- Middle shaft of a two-stage spur reducer in oil.
- Datum: outer face of the near bearing; positions in mm along the axis.
- Bearings 17 x 40 x 12 at 0 to 12 and 70 to 82; the far one floats.
- It drives a gear of 83 teeth, module 1.5, 20 degrees, at 75 centre distance, with its face from 18 to 42. A spring-loaded twin gear at 42 to 50 bears on the opposite flanks with 15 N m, which the first gear must also hold.
- It is driven by a gear of 101 teeth, module 1: bore 20, hub 36 across from 51 to 68.5, key 6 x 6 x 14 from 53.
- A support washer, bore 17, fills 68.5 to 70.
- Peak torque 41 N m, reversing. Backlash in the mesh 0.08.
- Needed: 900 a year.

The 75 mm centre distance leaves 17 teeth for this shaft. Their root circle is only 21.75 mm, too small for a separate pinion on a useful shaft, so I cut the teeth into the shaft itself.

They run from 16 to 51, which covers both mating gears with 2 mm and 1 mm to spare. The end of the teeth is also the stop for the driven gear. At 41 N m, plus 15 N m against the twin gear, the tooth force is 56 / 0.01275 = 4.4 kN; over 24 mm, with a form factor of 0.30, the root sees about 410 MPa. That calls for 16MnCr5, turned, hobbed, case-hardened and ground.

The driven gear sits on 20.05 mm, a 0.05 press, with a key seat 3.5 deep behind it. Both bearing journals are 17.01 mm. A 21 mm step stops the near bearing and still lies below the tooth roots, so the hob runs out freely.

The model, in build123d:

```python
"""Countershaft, along Z. The datum, the near bearing's outer face, lies at z = 62."""

from math import acos, cos, degrees, pi, radians, sin, tan
from typing import NamedTuple
from build123d import *

UP = Vector(0, 0, 1)
SEAT = 0.01  # a journal over its bearing's bore, k5, and a housing under its outer ring, K7; also the play of a ring that floats
PRESS = 0.05  # a shaft over its hub
LEAD_IN = 0.5


class Ring(NamedTuple):
    """A bearing, seal or spacer."""
    bore: float
    outside: float
    width: float


class Key(NamedTuple):
    """A DIN 6885 A key on the +X side of a shaft, from z on."""
    shaft: float
    width: float
    height: float
    length: float
    sunk: float
    z: float

    @property
    def roof(self):
        return self.shaft / 2 - self.sunk + self.height + 0.2


def polar(radius, angle, centre=(0, 0)):
    return centre[0] + radius * cos(radians(angle)), centre[1] + radius * sin(radians(angle))


SECOND_MODULE = 1.5
COUNTER_TEETH = 17
BACKLASH = 0.04  # off each gear, so that a mesh bears 0.11 of centre error; the flanks are ground after hardening
COUNTER_BEARING, COUNTER_BEARING_Z, PLATE_BEARING_Z = Ring(17, 40, 12), 62, 132
COUNTER_PINION_Z = (78, 113)
COUNTER_KEY = Key(20, 6, 6, 14, 3.5, 115)
X_OUT = Vector(1, 0, 0)


def level(z):
    return Plane.XY.offset(z)


def half_section(points, rounds=()):
    """A sketch to revolve about Z through points (diameter, z); rounds: (index of the point, radius)."""
    with BuildSketch(Plane.XZ) as sketch:
        with BuildLine():
            Polyline([(d / 2, z) for d, z in points], close=True)
        make_face()
        for index, radius in rounds:
            fillet(sketch.vertices().sort_by_distance((points[index][0] / 2, points[index][1], 0))[0], radius)
    return sketch.sketch


def steps(start, outside, inside=(), edge=LEAD_IN):
    """The half section of a turned piece. From z = start on, each (diameter, z) runs to that z; outer corners are chamfered by edge."""
    def stair(rows):
        return [(d / 2, z) for (d, end), begin in zip(rows, [start] + [z for _, z in rows]) for z in (begin, end)]
    corners = [Vector(p) for p in stair(outside) + stair(inside or [(0, outside[-1][1])])[::-1]]
    if inside:
        corners = [p for k, p in enumerate(corners) if not (p.X == 0 and corners[k - 1].X == 0 == corners[(k + 1) % len(corners)].X)]
    points = []
    for before, corner, after in zip(corners[-1:] + corners, corners, corners[1:] + corners):
        come, go = corner - before, after - corner
        size = min(edge, 0.4 * come.length, 0.4 * go.length)
        points += [corner - come.normalized() * size, corner + go.normalized() * size] if corner.X and come.cross(go).Z > 0 and size > 0.1 else [corner]
    return half_section([(2 * p.X, p.Y) for p in points])


def key_shape(key):
    with BuildSketch(Plane((key.shaft / 2 - key.sunk, 0, key.z + key.length / 2), x_dir=UP, z_dir=X_OUT)) as sketch:
        SlotOverall(key.length, key.width)
    return sketch.sketch


def key_seat(key):
    extrude(key_shape(key), key.height, mode=Mode.SUBTRACT)


def involute(angle):
    return tan(angle) - angle


def spur_teeth(module, teeth, z, thinned=BACKLASH, addendum=1):
    """The outline of a 20 degree spur gear or spline, with a tooth on +X."""
    pitch = module * teeth / 2
    base, root, tip = pitch * cos(radians(20)), pitch - 1.25 * module, pitch + addendum * module
    low = max(base, root)
    radii = [low + (tip - low) * (k / 4) ** 1.5 for k in range(5)]
    half = [degrees((pi * module / 2 - thinned) / 2 / pitch + involute(radians(20)) - involute(acos(base / r))) for r in radii]
    with BuildSketch(level(z)) as sketch:
        edges = []
        for middle in (360 * k / teeth for k in range(teeth)):
            for side in (-1, 1):
                flank = [Vector(polar(r, middle + side * a)) for r, a in zip(radii, half)]
                edges += [Edge.make_spline(flank)] + [Edge.make_line(polar(root, middle + side * half[0]), flank[0]) for _ in range(root < base)]
            edges.append(Edge.make_three_point_arc(*[polar(tip, middle + k * half[-1]) for k in (-1, 0, 1)]))
            edges.append(Edge.make_three_point_arc(*[polar(root, middle + a) for a in (half[0], 180 / teeth, 360 / teeth - half[0])]))
        make_face(edges)
    return sketch.sketch


with BuildPart() as shaft:
    journal = COUNTER_BEARING.bore + SEAT
    revolve(steps(COUNTER_BEARING_Z, [(journal, COUNTER_BEARING_Z + COUNTER_BEARING.width), (COUNTER_BEARING.bore + 4, COUNTER_PINION_Z[0] + 1),
                                      (COUNTER_KEY.shaft + PRESS, PLATE_BEARING_Z - 2), (journal, PLATE_BEARING_Z + COUNTER_BEARING.width)]))
    extrude(spur_teeth(SECOND_MODULE, COUNTER_TEETH, COUNTER_PINION_Z[0]), COUNTER_PINION_Z[1] - COUNTER_PINION_Z[0], dir=UP)
    key_seat(COUNTER_KEY)

result = shaft.part
```
